Under the sliding table of a robot cell's loading bay, a removable panel must stop anyone crawling in on the right. Sizes are in mm from the bay's centre line (x) and the floor (z).

- Left: the table stand's side plate at x = 114, with M8 threads at z = 200 and 400.
- Right: a post at x = 900, with M8 threads at the same heights. All threads lie 24 behind the panel's front. A door post, 6 in front of the panel, covers all beyond x = 880.
- Below: a sill at z = 118.
- Above: a fixed bed with its underside at z = 437, out to x = 327. Beyond it the moving table's underside is at 520, and lifting eyes 42 wide hang from it to z = 407 at x = 695.
- Over the table's path: a fixed beam, with a safety edge down to z = 620. A roll-up door shuts the bay above it, but with the table run out nothing shuts the gap under it.
- Keep 25 from all that moves.
- Two 8 mm leads pass at x = 828 to 840, z = 155.
- A snap-in plug shuts a spare 25 mm hole at x = 195, z = 190.
- Dry dust; people may lean on it.
- 48 a year.

The outline follows what passes overhead. I cut it from 2 mm DC01: it rises to 432 under the fixed bed, then to 495, which is 25 below the table. At x = 695 a notch 95 wide drops to 382. That leaves 25 under the lifting eyes and 26.5 on each side. With the table run out, 125 stays open between panel and beam, and 238 over the notch, which is only 95 wide, so no body passes.

Upright flanges 45 deep face stand and post, with 9 mm holes at 200 and 400, so four M8 screws hold the panel and it comes off. The screws are reached from inside the cell, and the panel is drawn back that way, since the door post overlaps it by 19 in front.

Stand and post are 786 apart. A panel just as wide, with its bottom lip level with the sill, has no play: any error in the welded frame jams it or puts its holes off the threads. So this one is 784 wide, 1 clear of stand and of post, and its bottom lip is at z = 120, 2 above the sill; shims fill what is left at the screws. Lips 25 deep stiffen the bottom edge and the top edge between bed and notch. Bending and laser cutting need no tool of their own, and the odd outline costs nothing extra.

A rounded slot, 120 × 32, passes the leads with room for an edging strip. There is also the spare 25 mm hole at x = 195, z = 190, for its plug.

The model, in OpenSCAD:

```openscad
/* Right apron, the panel under the table. X is the brief's x, and Y is the height above the floor, the brief's z. The panel's front is on Z = 0, with the flanges behind it toward -Z. */

$fn = 96;
eps = 0.1;

CLEAR_8 = 9;
TUBE = 60;
SHEET = 2;
PANEL_DEPTH = 25;
DECK_THICK = 3;
DECK = TUBE + DECK_THICK;
PORTAL = 930;
PLUG_HOLE = 25;
TABLE_Z = 520;
BED = [654, 1590];
BED_TOP = 452;
BED_THICK = 15;
CHEEK_X = 110;
EYE_X = 1390 / 2;
SILL = 55;
APRON_Y = 6;
APRON_DEPTH = 45;
APRON_TOP = TABLE_Z - 25;
APRON_NOTCH = [95, 382];
APRON_SCREWS = [200, 400];
APRON_SLOT_AT = [810, 155];
APRON_PLUG = [195, 190];
CHEEK_THICK = 8;
AIR_BOX_HOLE = [120, 32, 15];
APRON_PLAY = [1, 2];  // at stand and post, where shims fill it at the screws, and over the sill

inner = CHEEK_X + CHEEK_THICK / 2 + APRON_PLAY[0];
outer = PORTAL - TUBE / 2 - APRON_PLAY[0];
low = DECK + SILL + APRON_PLAY[1];
under = BED_TOP - BED_THICK - 5;
corner = 2 * SHEET;
bed = BED[0] / 2 + 5;
near = EYE_X - APRON_NOTCH[0] / 2;
far = EYE_X + APRON_NOTCH[0] / 2;
top = APRON_TOP - corner;

face = [
    [inner + corner, low + corner],
    [outer - corner, low + corner],
    [outer - corner, APRON_TOP],
    [far, APRON_TOP, 8],
    [far, APRON_NOTCH[1], 20],
    [near, APRON_NOTCH[1], 20],
    [near, top],
    [bed, top],
    [bed, under],
    [inner + corner, under]
];

function xy(p) = [p[0], p[1]];
function way(a, b) = (xy(b) - xy(a)) / norm(xy(b) - xy(a));

// A right-angled corner p between a and b, rounded if p has a radius.
function bend(a, p, b) =
    len(p) < 3 ? [p] :
    let (u = way(p, a), v = way(p, b), r = p[2], centre = xy(p) + r * (u + v))
    [for (t = [0 : 360 / $fn : 90]) centre - r * (v * cos(t) + u * sin(t))];

// A closed outline of right angles through [x, y] or [x, y, corner radius].
module figure(points) {
    n = len(points);
    polygon([for (i = [0 : n - 1])
        each bend(points[(i + n - 1) % n], points[i], points[(i + 1) % n])]);
}

// A folded edge: its outer corner is on the origin, the panel runs along +x and the flange along -y.
module folded(depth, length) {
    linear_extrude(length)
        figure([
            [0, 0, 2 * SHEET],
            [0, -depth],
            [SHEET, -depth],
            [SHEET, -SHEET, SHEET],
            [20, -SHEET],
            [20, 0]
        ]);
}

module recess(at) {
    translate([at[0], at[1], -SHEET - eps])
        linear_extrude(SHEET + 2 * eps)
            children();
}

difference() {
    union() {
        translate([0, 0, -SHEET])
            linear_extrude(SHEET)
                figure(face);

        // side flanges
        translate([outer, APRON_TOP, 0])
            mirror([1, 0, 0])
                rotate([90, 0, 0])
                    folded(APRON_DEPTH, APRON_TOP - low - corner);
        translate([inner, under, 0])
            rotate([90, 0, 0])
                folded(APRON_DEPTH, under - low - corner);

        // top and bottom flanges
        translate([bed, APRON_TOP, 0])
            mirror([0, 1, 0])
                rotate([90, 0, 90])
                    folded(PANEL_DEPTH, near - bed);
        translate([inner + corner, low, 0])
            rotate([90, 0, 90])
                folded(PANEL_DEPTH, outer - inner - 2 * corner);
    }

    recess(APRON_SLOT_AT)
        offset(r = AIR_BOX_HOLE[2])
            square([AIR_BOX_HOLE[0] - 2 * AIR_BOX_HOLE[2], AIR_BOX_HOLE[1] - 2 * AIR_BOX_HOLE[2]], center = true);

    recess(APRON_PLUG)
        circle(d = PLUG_HOLE);

    for (y = APRON_SCREWS)
        translate([inner - eps, y, APRON_Y - TUBE / 2])
            rotate([0, 90, 0])
                cylinder(d = CLEAR_8, h = outer - inner + 2 * eps);
}
```
